The lever on a drone's control flap turns a pushrod's stroke into rotation. Take the hinge line as datum, with distances aft and toward the wing's back. The flap has a slot 2.2 mm wide, from 3.9 to 13.1 mm aft, with its floor 4 mm to the belly side; the flap's surface there lies about 9 mm to the back side. The pushrod's ball joint is held by an M2 screw whose axis must lie 19 mm from the hinge, 5° aft of square to the chord, and the ball's centre sits 2.5 mm off the lever's face. The rod pushes and pulls nearly parallel to the chord with up to 39 N, which it reaches at full travel. The flap swings 35° each way, and the wing's lip stands 8 mm ahead of the hinge, 10 mm high. It works outdoors, and 120 are needed each year.

Because the slot lies aft of the hinge and the ball joint almost above it, the lever leans forward from its foot. With the flap 35° toward the back, it still passes about 3 mm over the wing's lip.

A flat 2 mm plate is enough. The arm is about 5.6 mm wide at its narrowest. The worst case is the flap fully toward the back, where the rod's 39 N runs nearly along the arm, 3.5 mm off mid-thickness. That gives 39 x 3.5 / 3.7 mm³ = 37 MPa of bending across the plate, and some 4 MPa in its plane. Phenolic laminate bears around 100 MPa, bonds well with epoxy and does not corrode. It is cut on the laser in one pass, with no tooling.

The foot is 9 mm long and goes down to the slot's floor, with 0.1 mm for glue on each face. Its lower corners are chamfered so that it starts easily. The eye has a 2.2 mm hole in a 3.2 mm radius, which leaves 2.1 mm of material round the screw.

CAD program (OpenSCAD, mm):

```openscad
// Horn.

$fn = 96;

LINK_TILT = 5;
// the eye's distance from the hinge line, thickness, and the eye's outer radius
LEVER = 19;
LEVER_T = 2;
LEVER_EYE = 3.2;
HORN_TAB = [4, 13, -4];  // from, to and depth
CLEAR = 2.2;  // hole diameter in the eye
FOOT_CHAMFER = 0.8;

// x runs aft from the hinge line, y toward the wing's back; the arm leans forward from its foot to the ball joint.
module horn_outline() {
    eye = [LEVER * sin(LINK_TILT), LEVER * cos(LINK_TILT)];
    front = HORN_TAB[0];
    rear = HORN_TAB[1];
    foot = HORN_TAB[2];
    c = FOOT_CHAMFER;

    difference() {
        union() {
            polygon([
                [front, foot + c],
                [front + c, foot],
                [rear - c, foot],
                [rear, foot + c],
                [rear, 9],
                eye + [1.8, 2.4],
                eye - [2.1, 2.1],
                [front, 11.5]
            ]);
            translate(eye) circle(r = LEVER_EYE);
        }
        translate(eye) circle(d = CLEAR);
    }
}

linear_extrude(height = LEVER_T, center = true)
    horn_outline();
```
